- Turns two crank discs together across a toy robot, so that one driven disc moves both arms.
- Datum: the robot's middle plane; distances hold on both sides.
- Bearings: ABS legs from 28 to 36 mm, with round holes of 4.4 mm that narrow to 4.36 mm inside.
- Discs: 36.2 to 44 mm, with hexagon sockets 3.74 mm across flats and 3.66 mm over two lands. The lands run from 40 to 44 mm.
- Soft bushes: 19.8 to 27.8 mm, with hexagon sockets of 3.67 mm.
- A pole sweeps past at 44.2 mm.
- The discs must also fit 120° apart.
- Torque: 0.007 N m running, 0.04 N m when an arm is held. About 114 rpm, no grease.
- Pushed together by a child. 100,000 a year.

One bar has to drive in hexagon sockets and run in round holes. A hexagon of 3.7 mm across flats slides into the sockets, grips their lands by 0.04 mm and can be set in steps of 60°.

Left sharp, its corners would measure 4.27 mm and leave only 0.09 mm in the narrow part of a bearing. They are rounded to 4.15 mm, which gives at least 0.2 mm and a smooth surface to run on.

Acetal slides dry on ABS, and the shaft moulds to shape. At 0.04 N m the shear stress is 16 × 40 / (π × 3.7³) = 4 MPa, taken on the inscribed circle.

The length is 86 mm. Each end stops at 43 mm, so it holds almost 3 mm of the lands and stays 1.2 mm clear of the pole. The 0.5 mm chamfers help a child find the socket.

CAD program (CadQuery, mm):

```python
"""Crank shaft, along z from one end; the robot's middle plane lies at z = 43."""

from math import sqrt
import cadquery as cq

SHAFT_FLATS = 3.7
SHAFT_CORNERS = 4.15  # runs in the legs' round holes
CRANK_SHAFT = 86
length = CRANK_SHAFT

hexagon = cq.Workplane("XY").polygon(6, 2 * SHAFT_FLATS / sqrt(3)).extrude(length)

shaft = (
    cq.Workplane("XY")
    .circle(SHAFT_CORNERS / 2)
    .extrude(length)
    .faces("<Z or >Z")
    .edges()
    .chamfer(0.5)
    .intersect(hexagon)
)

result = shaft
```
